- Insulates the rear face of a wound stator and carries its terminals. Datum: that face and the motor's axis.
- Stack: 35 mm, twelve teeth 2.4 wide between radius 11.3 and 15.6, bore 20.7. Peg holes 1.2 mm at radius 16.1, at 60, 150, 210 and 300 degrees from the top.
- Slot liners stand 1.3 out of the stack.
- Coils of 0.28 mm wire are wound tight over every tooth; their ends take three turns round the terminals.
- 24 pins, 0.6 mm with a 0.7 barb, at radius 16.6, 7.5 degrees either side of each tooth, from 1.2 to 5.7 above the face.
- Circuit board, 1 thick: underside at 4.1, notch 1.4 wide at radius 16.6, at the bottom.
- Housing bore: 35.8 at the datum face, widening to 36.6. Soldering, hot potting, class F.
- 20,000 a year.

It needs stiffness under wire tension, solder heat and a flame rating, so I mould it in PBT-GF30 V0, with the parting on the face toward the stack.

A ring of 34.8, 3 high, carries twelve caps with the teeth's own outline, so the liners' ends lap them all round. Each cap is 1.5 thick, just above the liners' 1.3, with a 3 mm cheek that keeps wire out of the bore. Four tapered pegs of 1 mm, unevenly spaced, fit one way only.

The pins press 1.8 deep into plain 0.6 mm holes, where their barbs bite; outside them 0.5 mm of wall remains. Twelve small stand-offs between the pins hold the board at 4.1, which leaves 1.1 over the ring for three wraps of 0.84. A tapered 1.2 mm key at the bottom enters the board's notch, so the phases can't be soldered turned.

CAD program (build123d, mm):

```python
"""Terminal insulator. Z = 0 is the stack's rear face, Z points away from the stack, and X points to the motor's top."""

import functools
import math
from build123d import *

DRAFT = 1
SLOTS = 12
SLOT_ANGLE = 360 / SLOTS
STATOR_BORE = 20.7
TOOTH_W, TOOTH_ROOT, TOOTH_NECK, SHOE_TIP, SLOT_MOUTH, SLOT_R = 2.4, 15.6, 11.3, 10.85, 1.3, 0.3
PEG_TEETH = (2, 5, 7, 10)
PEG_AT = 16.1
PEG_D = 1
PEG_L = 1.8
INSULATOR_H = 3
INSULATOR_T = 1.5
INSULATOR_EDGE = 0.2
TERMINAL_RING_D, STANDOFF, STANDOFF_H = 34.8, (1.4, 2), 4.1
TERMINAL_AT = 16.6
TERMINAL_D = 0.6
TERMINAL_FROM = 1.2
BOARD_T = 1
BOARD_KEY_AT = 16.6
BOARD_KEY_ANGLE = 180
BOARD_KEY_D = 1.2


def polar(radius, angle):
    return radius * math.cos(math.radians(angle)), radius * math.sin(math.radians(angle))


def across(x):
    return Plane.YZ.offset(x)


def beside_tooth(along, aside):
    """A point given along and aside a tooth, as seen from the middle of the slot that follows it."""
    point = Vector(along, aside).rotate(Axis.Z, -SLOT_ANGLE / 2)
    return point.X, point.Y


SLOT_BACK = TOOTH_ROOT / math.cos(math.radians(SLOT_ANGLE / 2))
PEG_PLACES = [polar(PEG_AT, tooth * SLOT_ANGLE) for tooth in PEG_TEETH]
TERMINAL_ANGLES = (-SLOT_ANGLE / 4, SLOT_ANGLE / 4)  # a coil's start and finish, from the middle of its tooth
TERMINAL_PLACES = [polar(TERMINAL_AT, tooth * SLOT_ANGLE + angle) for tooth in range(SLOTS) for angle in TERMINAL_ANGLES]


def slot_corners():
    """One slot about +X, from inside the bore round to it again, as (x, y, corner radius)."""
    side = [(STATOR_BORE / 2 - 1, -SLOT_MOUTH / 2, 0), (SHOE_TIP, -SLOT_MOUTH / 2, 0),
            (*beside_tooth(TOOTH_NECK, TOOTH_W / 2), SLOT_R), (*beside_tooth(TOOTH_ROOT, TOOTH_W / 2), SLOT_R)]
    return [*side, (SLOT_BACK, 0, 0), *((x, -y, r) for x, y, r in reversed(side))]


def insulator_ring(outside, z=0.0):
    with BuildSketch(Plane.XY.offset(z)) as ring:
        Circle(outside / 2)
        RegularPolygon(TOOTH_ROOT, SLOTS, major_radius=False, rotation=SLOT_ANGLE / 2, mode=Mode.SUBTRACT)
    return ring.sketch


def insulator_body(outside):
    """The ring with its caps, cheeks and pegs. Each cap has its tooth's outline, so that the liners' ends lap it all round."""
    with BuildPart() as cap:
        with BuildSketch():  # the cheek, which keeps the coil out of the bore
            Rectangle(TOOTH_NECK, 2 * TOOTH_W, align=(Align.MIN, Align.CENTER))
            Circle(STATOR_BORE / 2, mode=Mode.SUBTRACT)
            with PolarLocations(0, 2, -SLOT_ANGLE / 2, SLOT_ANGLE, endpoint=True):
                Polygon(*[corner[:2] for corner in slot_corners()], align=None, mode=Mode.SUBTRACT)
        extrude(amount=INSULATOR_H)
        with BuildSketch(across(TOOTH_NECK)) as bar:
            Rectangle(TOOTH_W, INSULATOR_T, align=(Align.CENTER, Align.MIN))
            fillet(bar.vertices().group_by(Axis.Y)[-1], INSULATOR_EDGE)
        extrude(amount=TOOTH_ROOT - TOOTH_NECK)
    with BuildPart() as body:
        extrude(insulator_ring(outside), amount=INSULATOR_H)
        with PolarLocations(0, SLOTS):
            add(cap.part)
        with Locations(*PEG_PLACES):
            Cone(PEG_D / 2 - 0.1, PEG_D / 2, PEG_L, align=(Align.CENTER, Align.CENTER, Align.MAX))
    return body.part


@functools.cache
def make_terminal_insulator():
    """The whole part: the body, with holes for the terminal pins, stand-offs for the board, and the board's key."""
    with BuildPart() as insulator:
        add(insulator_body(TERMINAL_RING_D))
        with BuildSketch(Plane.XY.offset(INSULATOR_H)):
            with PolarLocations(TERMINAL_AT, SLOTS):
                RectangleRounded(*STANDOFF, 0.2)
        extrude(amount=STANDOFF_H - INSULATOR_H)
        with BuildSketch(Plane.XY.offset(STANDOFF_H)):
            with Locations(polar(BOARD_KEY_AT, BOARD_KEY_ANGLE)):
                Circle(BOARD_KEY_D / 2)
        extrude(amount=BOARD_T + 1, taper=2 * DRAFT)
        with BuildSketch(Plane.XY.offset(INSULATOR_H)):
            with Locations(*TERMINAL_PLACES):
                Circle(TERMINAL_D / 2)
        extrude(amount=TERMINAL_FROM - INSULATOR_H, mode=Mode.SUBTRACT)
    return insulator.part


result = make_terminal_insulator()
```
